A robot's cable loom plugs in behind its connector panels. This part holds the sockets there, on two posts.

- Posts: M3 threads, 67.15 mm apart. Datum: midway between them, and 3 mm to one side of their line.
- Sockets: up to four in a row through the datum, parallel to the posts' line, at a 15 mm pitch. Each has a body of 12 × 14 mm, the 12 along the row, and a flange of 14 × 16. Their ears snap behind a panel 2 mm thick.
- Plugs are pushed in and pulled out by hand, now and then.
- Room: 80 × 24 mm.
- Dry and enclosed; 4,500 a year.

The sockets' ears fix the thickness at 2 mm, and everything else lies in one plane. A flat laser-cut blank of DC01 does it, zinc plated and without bends. At 4,500 a year the outline is simple enough to need no die.

The plate is 76 × 20 mm with 3 mm corners. Its four openings are 12.2 × 14.2 mm, 0.2 mm over the sockets' bodies, so the ears can spring past and still catch. At a 15 mm pitch, 2.8 mm of steel stays between openings, and 2.9 mm along each long edge. That frame is stiff enough for plugging by hand, with a post close to each end.

The screw holes are 3.4 mm, at 33.6 mm on each side of the middle and 3 mm off the sockets' row, where the posts stand. All four openings are always cut, so one plate serves every place, and unused openings stay empty.

The model, in build123d:

```python
"""Socket plate. Carries up to four snap-in sockets behind a panel, where the harness plugs in."""

import math
from build123d import *

CLEAR = {3: 3.4, 4: 4.5, 5: 5.5, 6: 6.6, 8: 9}
SHEET = 2
PLUG_W = 14
PLUG_H = 12
SNAP_PLAY = 0.2
PANEL_SUBS = [(15, -16, -17), (9, 22, -17)]
SUB_SCREWS = {9: 25, 15: 33.3}
SOCKET_PLATE = (76, 20)
SOCKET_PLATE_SHIFT = 3
SOCKET_PITCH = 15
UP = (Align.CENTER, Align.CENTER, Align.MIN)
DOWN = (Align.CENTER, Align.CENTER, Align.MAX)


def rounded(length, width, radius, plane=Plane.XY):
    with BuildSketch(plane) as outline:
        RectangleRounded(length, width, radius)
    return outline.sketch.face()


def level(z, up=True):
    """The plane at height z, looking up or down, with x kept."""
    return Plane((0, 0, z), (1, 0, 0), (0, 0, 1 if up else -1))


def drill(plane, spots, d, depth):
    """Holes into the face that plane lies on."""
    with Locations(*[plane.location * Pos(x, y) for x, y in spots]):
        Cylinder(d / 2, depth, align=DOWN, mode=Mode.SUBTRACT)


def sub_screws(subs):
    return [(x + side * SUB_SCREWS[pins] / 2, y) for pins, x, y in subs for side in (-1, 1)]


POST_SPAN = math.dist(*sub_screws(PANEL_SUBS)[::3])  # the posts are as far apart as the outer screws of the panel's two D-sub connectors
SOCKET_PLATE_HOLES, SOCKET_PLACES = [(side * POST_SPAN / 2, SOCKET_PLATE_SHIFT) for side in (-1, 1)], [((k - 1.5) * SOCKET_PITCH, 0) for k in range(4)]

with BuildPart() as plate:
    extrude(rounded(*SOCKET_PLATE, 3), amount=SHEET)
    with Locations(*SOCKET_PLACES):
        Box(PLUG_H + SNAP_PLAY, PLUG_W + SNAP_PLAY, SHEET, align=UP, mode=Mode.SUBTRACT)
    drill(level(SHEET), SOCKET_PLATE_HOLES, CLEAR[3], SHEET)

result = plate.part
```
